Cooling air enters the hood of a mixer granulator from below, but no hand may reach in that way, so the end bay of the base frame needs a guard that passes its share of the air, about 150 m³/h. From the floor under the bowl's axis, x toward the motor and y to the rear, the bay lies between two rails at y -570 and 570 and ends at a cross member at x -317, all standing 240 to 340 mm high; at x -470 the rails end, 8 mm short of a fixed sill that lies 290 mm up. A 6 mm drain tube drops through at x -400, y -520, in a rubber bush made for a 20 mm hole, nothing moves within 20 mm above the guard, ISO 13857 applies, and 12 are needed a year.

Air has to pass where fingers must not, which calls for narrow slots. ISO 13857 accepts slots 8 mm wide if nothing moves within 20 mm, and that holds here.

I cut 32 slots of 103 x 8 mm, 24 mm apart. Together they open 0.026 m², so 150 m³/h passes at about 1.6 m/s. Bars 16 mm wide remain between them, and a plain rim of about 25 mm along both long edges.

The guard is one flat piece of 3 mm S235 sheet, laser-cut and painted with the frame it is welded into. It measures 152.8 x 1139.8 mm, which leaves 0.1 mm at each rail and at the cross member. At the rails that is too tight: a welded frame of this width is true only to a millimetre or two, so the guard as drawn may not go in. Before it is made, its length must come down to 1137 mm, which leaves 1.5 mm at each rail for the welds to bridge. The width can stay, as the edge toward the sill is free.

The front end has no slots, and the 20 mm hole for the drain's bush sits there in solid sheet.

CAD program (CadQuery, mm):

```python
"""End screen. The origin is the middle of its underside, which lies at x -393.5, y 0 and 290 above the floor, level with the sill."""

import cadquery as cq

SEAM_GAP = 0.1  # round a plate that is welded into an opening
FOOT_X = (-217, 1270)
RAIL_W = 200
TUBE_T = 6
RAIL_Y = 670
RAIL_X = (-470, 1590)
CROSS_X = (FOOT_X[0], -FOOT_X[0], 720, FOOT_X[1], 1490)
COLUMN_X = (-400, 530)
SCREEN_T = 3
SCREEN_RIM = 25
SCREEN_SLOT, SCREEN_PITCH, SCREEN_ROWS, SCREEN_SLOTS_Y = 8, 24, 32, 50  # cooling air comes in; ISO 13857: nothing moves within 20 of these slots
SCREENS = {  # the bays between the cross members
    name: (a + RAIL_W / 2, b - RAIL_W / 2) for name, a, b in zip(("End screen", "Gearbox screen", "Middle screen", "Motor screen"), (RAIL_X[0] - RAIL_W / 2, *CROSS_X), CROSS_X)
}
DRIP_AT = [(COLUMN_X[0], -520), (COLUMN_X[1], 520)]
CABLE_HOLE = 20


def screen_centre(name):
    return sum(SCREENS[name]) / 2


name = "End screen"
hole = DRIP_AT[0]
d = CABLE_HOLE

bay = SCREENS[name][1] - SCREENS[name][0]
result = (
    cq.Workplane("XY")
    .rect(bay - 2 * SEAM_GAP, 2 * (RAIL_Y - SEAM_GAP) - RAIL_W)
    .extrude(SCREEN_T)
    .edges("|Z")
    .fillet(2 * TUBE_T)
    .faces(">Z")
    .workplane(origin=(0, SCREEN_SLOTS_Y, 0))
    .rarray(1, SCREEN_PITCH, 1, SCREEN_ROWS)
    .slot2D(bay - 2 * SCREEN_RIM, SCREEN_SLOT)
    .cutThruAll()
    .faces(">Z")
    .workplane(origin=(hole[0] - screen_centre(name), hole[1], 0))
    .hole(d)
)
```
